- Guides one end of a drop-in battery on a spraying drone, carries half its weight and holds the lock that keeps it down.
- Datum: the underside of the battery's shoulder, on the centre line of its rib.
- Battery: its end face is 15 mm from the frame beam. The rib is 24 wide and 6 proud and runs downward. The shoulder is 52 wide, 14 high and 11.7 proud. The battery's middle lies 20 mm to the rear of the datum.
- Beam: a flat vertical face from 17 to 99 mm below the datum, with edges that slope 10°. The space above the beam is free. The beam is a tube with a 2 mm wall; four flush M4 rivet nuts in it take the guide's screws, 22 mm to each side of the datum and 30 and 80 mm below it.
- Lock: an M12 indexing plunger with a 14.5 mm thread. Its 6 mm pin reaches 21 mm from the face on which the body seats, and must stand over the shoulder.
- Load: 130 N down; 72 N up if the battery bounces.
- Wet, with crop chemicals. The battery is changed many times a day.
- 800 a year, the same part at both ends.

The guide has to locate, carry and lock within 15 mm, so I put all three on one 3 mm plate. At 800 a year it is injection moulded in PA6-GF30.

Two rails leave a 24.2 mm slot for the 24 mm rib. They flare over the top 14 mm and slope back 5 mm, so that a battery lowered by hand finds its way in. The shoulder sits on the rail ends. The battery's middle is 20 mm to the rear of the slot's centre, just past the rear rail, so that rail takes nearly all the load: about 25 mm² for 130 N, or 5.2 MPa. That is a small part of what PA6-GF30 stands, even wet.

The plunger needs more thread than the plate offers. Its boss therefore runs 12 mm back over the top of the beam, which makes 15 mm of M12 thread and lets the pin stand out 6 mm. The pin's axis is 17.3 mm above the datum, so it clears the 14 mm shoulder by 0.3 mm.

The boss is cored at 10 mm, drilled to 10.2 mm and then tapped. Four M4 screws hold the plate to the beam. The part is symmetrical, so one mould serves both ends.

The model, in build123d:

```python
"""Battery guide. Two rails lead the battery's rib in and carry its shoulder; a boss above them takes the plunger.

y points up from the shoulder's underside, and z from the beam's face toward the battery; x = 0 is the rib's centre line."""

import math
from collections import namedtuple
from build123d import *

ADD = Mode.ADD
CUT = Mode.SUBTRACT
Z = Vector(0, 0, 1)
PLAN = Plane.XY
SIDE = Plane.YZ
SIDES = (1, -1)  # of the rib's centre line
PITCH = {3: 0.5, 4: 0.7, 5: 0.8, 6: 1, 8: 1.25, 10: 1.5, 12: 1.75}
LEAST_DRAFT = 0.55
CLEAR = {3: 3.4, 4: 4.5, 5: 5.5, 6: 6.6, 8: 9}
BEAM_W = 30
SIDE_X = 165
GUIDE_H = 100
GUIDE_SCREWS = [(y, z) for y in (-22, 22) for z in (-30, -80)]
BATTERY_RIB, BATTERY_SHOULDER, GUIDE_PLAY, GUIDE_LEAD_IN = 12, 14, 0.3, 5
PLUNGER_PIN = 6
PLUNGER_M = 12
PLUNGER_BOSS = 12
GUIDE_T = 3
PLUNGER_Y = BATTERY_SHOULDER + GUIDE_PLAY + PLUNGER_PIN / 2
BATTERY_HALF = 135
Bore = namedtuple("Bore", "at way d depth kind through", defaults=("drill", False))  # kind: drill, flat, ream or tap


def sin(degrees):
    return math.sin(math.radians(degrees))


def cos(degrees):
    return math.cos(math.radians(degrees))


def both(half):
    """An outline from its +x half."""
    return [*half, *[(-c[0], *c[1:]) for c in half[::-1]]]


def face_of(plane, arcs):
    """A sketch of arcs (start, middle, end) joined by lines; a sharp corner is one point."""
    with BuildSketch(plane) as sketch:
        with BuildLine():
            for arc, following in zip(arcs, arcs[1:] + arcs[:1]):
                if len(arc) == 3:
                    ThreePointArc(*arc)
                if (following[0] - arc[-1]).length > 1e-6:
                    Line(arc[-1], following[0])
        make_face()
    return sketch.sketch


def rounded(before, corner, after, radius):
    """Start, middle and end of the arc that rounds a corner."""
    back, on = (before - corner).normalized(), (after - corner).normalized()
    half = back.get_angle(on) / 2
    if not radius or half > 89.9:
        return (corner,)
    reach = radius * cos(half) / sin(half)
    return corner + back * reach, corner + (back + on).normalized() * (radius / sin(half) - radius), corner + on * reach


def outline(plane, corners):
    """A sketch through corners (u, v) or (u, v, radius)."""
    if sum(a[0] * b[1] - a[1] * b[0] for a, b in zip(corners, [*corners[1:], corners[0]])) < 0:
        corners = corners[::-1]
    at = [Vector(c[0], c[1]) for c in corners]
    return face_of(plane, [rounded(at[i - 1], at[i], at[(i + 1) % len(at)], c[2] if len(c) > 2 else 0) for i, c in enumerate(corners)])


def pad(plane, corners, start, end, mode=ADD, draft=0, sketch=outline):
    """Extrudes a sketch from start to end over the plane; draft narrows it toward end."""
    way = plane.z_dir * math.copysign(1, end - start)
    prism = extrude(sketch(plane.offset(start), corners), abs(end - start), dir=way, mode=Mode.PRIVATE).solid()
    if draft:
        prism = prism.draft([f for f in prism.faces() if abs(f.normal_at().dot(way)) < 0.5], Plane(plane.offset(start).origin, z_dir=way), draft)
    add(prism, mode=mode)


def boss(at, way, d, length, mode=ADD, draft=0):
    with Locations(Plane(Vector(at), z_dir=way)):
        foot = (Align.CENTER, Align.CENTER, Align.MIN)
        if draft:
            Cone(d / 2, d / 2 - length * sin(draft) / cos(draft), length, align=foot, mode=mode)
        else:
            Cylinder(d / 2, length, align=foot, mode=mode)


def drill(bores):
    """Threads are plain at their major diameter; a blind one is drilled three pitches deeper."""
    for b in bores:
        lead = 0.5 if b.kind != "flat" else 0
        boss(Vector(b.at) - Vector(b.way) * lead, b.way, b.d, b.depth + lead + 0.5 * b.through, CUT)
        if b.kind == "tap" and not b.through:
            boss(b.at, b.way, round(b.d - PITCH[b.d], 1), b.depth + 3 * PITCH[b.d], CUT)


PLUNGER_BORE = [Bore((0, PLUNGER_Y, -PLUNGER_BOSS), Z, PLUNGER_M, PLUNGER_BOSS + GUIDE_T, "tap", True)]
tapped = True

slot, tip = BATTERY_RIB + 0.1, SIDE_X - BEAM_W / 2 - BATTERY_HALF - GUIDE_PLAY
with BuildPart() as guide:
    with BuildPart():
        for k in SIDES:
            pad(PLAN, [(k * slot, -GUIDE_H + 2), (k * 16, -GUIDE_H + 2), (k * 16, -14), (k * 19.5, -0.1), (k * 15.5, -0.1), (k * slot, -14)], 3, tip, draft=0.6)
        pad(SIDE, [(0, tip - GUIDE_LEAD_IN), (0, tip + 1), (-18, tip + 1)], -25, 25, CUT)
    pad(PLAN, both([(30, -GUIDE_H, 5), (30, 0, 10), (10, PLUNGER_Y + 13, 8)]), 0, GUIDE_T, draft=1)
    boss((0, PLUNGER_Y, 0), -Z, PLUNGER_M + 7, PLUNGER_BOSS, draft=1)
    boss(PLUNGER_BORE[0].at, Z, PLUNGER_M - 2, PLUNGER_BORE[0].depth, CUT, LEAST_DRAFT)
    drill([Bore((*at, GUIDE_T), -Z, CLEAR[4], GUIDE_T, through=True) for at in GUIDE_SCREWS] + PLUNGER_BORE * tapped)

result = guide.part
```
